Two links, one on each side, carry a lift cylinder's push into a pair of parallel arms. Each link has three pivots on one line: 20 mm pins at 0 and 240 mm, one for each arm, and at 390 mm a bronze bush, 30 × 34 × 10 mm, for the cylinder's cross spindle. Normal thrust is 5 kN a link, but when the arm lands on its travel stop one link can see about 20 kN. The cylinder leans by up to about 4°, which adds a small side force at the bush. Annual need: 600.

The forces lie in the plane of the link, so flat plate does the job: 10 mm S235, laser-cut. That thickness also matches the bush.

Pressure in the holes decides the material. If one 20 mm pin took the whole 20 kN, it would press with 20,000 / (20 × 10) = 100 MPa, well under what S235 yields at. Across the bush's hole, 46 mm of plate remains, at 43 MPa.

Both ends are rounded to a 40 mm radius. The plate widens to 100 mm at the middle pin, because the side force at the bush bends the link most there.

A laser's edge is too rough for a pivot. The pin holes are therefore drilled and reamed, and the bush's hole is bored 0.015 mm under size to grip it. All three are countersunk on one face as a lead-in.

The part in build123d (millimetres):

```python
"""Link."""

from collections import namedtuple
from build123d import *

seat_grip = 0.015
G18, G14, G38 = 9.73, 13.16, 16.66
pitches = {4: 0.7, 5: 0.8, 6: 1, 8: 1.25, 10: 1.5, 12: 1.75, 16: 2, 20: 2.5, G18: 0.907, G14: 1.337, G38: 1.337}
tap_drills = {4: 3.3, 5: 4.2, 6: 5, 8: 6.8, 10: 8.5, 12: 10.2, 16: 14, 20: 17.5, G18: 8.8, G14: 11.8, G38: 15}
arm_spacing = 240
link_bearing = (20, 42, 16)
link_drop = 150
link_t = 10
link_r = 40
link_waist = 50
link_bush_d = 34
DOWN = (0, 0, -1)
STANDING = (Align.CENTER, Align.CENTER, Align.MIN)
Drilling = namedtuple("Drilling", "at way d depth kind blind sink")


def holes(points, d, depth, kind="plain", way=DOWN, blind=False, sink=0):
    """Holes of one size. kind: plain, tap, ream, bore or flat (flat-bottomed); sink: a countersink's diameter."""
    return [Drilling(tuple(at), tuple(way), d, depth, kind, blind, sink) for at in points]


def drill_size(hole):
    """Diameter of a hole's drill, and the depth of its full diameter."""
    if hole.kind == "tap":
        return tap_drills[hole.d], hole.depth + 3 * pitches[hole.d] * hole.blind
    if hole.kind == "ream" and hole.blind:
        return hole.d - 0.5, hole.depth + 2
    return hole.d, hole.depth


def drill(table):
    """Cuts a table of holes out of the part in work."""
    for hole in table:
        d, depth = drill_size(hole)
        with Locations(Plane(hole.at, z_dir=hole.way)):
            Cylinder(hole.d / 2, hole.depth, align=STANDING, mode=Mode.SUBTRACT)
            if hole.sink:
                Cone(hole.sink / 2, 0, hole.sink / 2, align=STANDING, mode=Mode.SUBTRACT)
            if hole.blind and hole.kind != "flat":
                Cylinder(d / 2, depth, align=STANDING, mode=Mode.SUBTRACT)
                with Locations((0, 0, depth)):
                    Cone(d / 2, 0, 0.3 * d, align=STANDING, mode=Mode.SUBTRACT)


link_holes = (holes([(0, 0, link_t), (0, -arm_spacing, link_t)], link_bearing[0], link_t, "ream", sink=link_bearing[0] + 1)
              + holes([(0, -arm_spacing - link_drop, link_t)], link_bush_d - seat_grip, link_t, "bore", sink=link_bush_d + 1))

foot = -arm_spacing - link_drop
with BuildPart() as p:
    with BuildSketch():
        with BuildLine():
            ThreePointArc((link_r, 0), (0, link_r), (-link_r, 0))
            Polyline((-link_r, 0), (-link_waist, -arm_spacing), (-link_r, foot))
            ThreePointArc((-link_r, foot), (0, foot - link_r), (link_r, foot))
            Polyline((link_r, foot), (link_waist, -arm_spacing), (link_r, 0))
        make_face()
    extrude(amount=link_t)
    drill(link_holes)

result = p.part
```
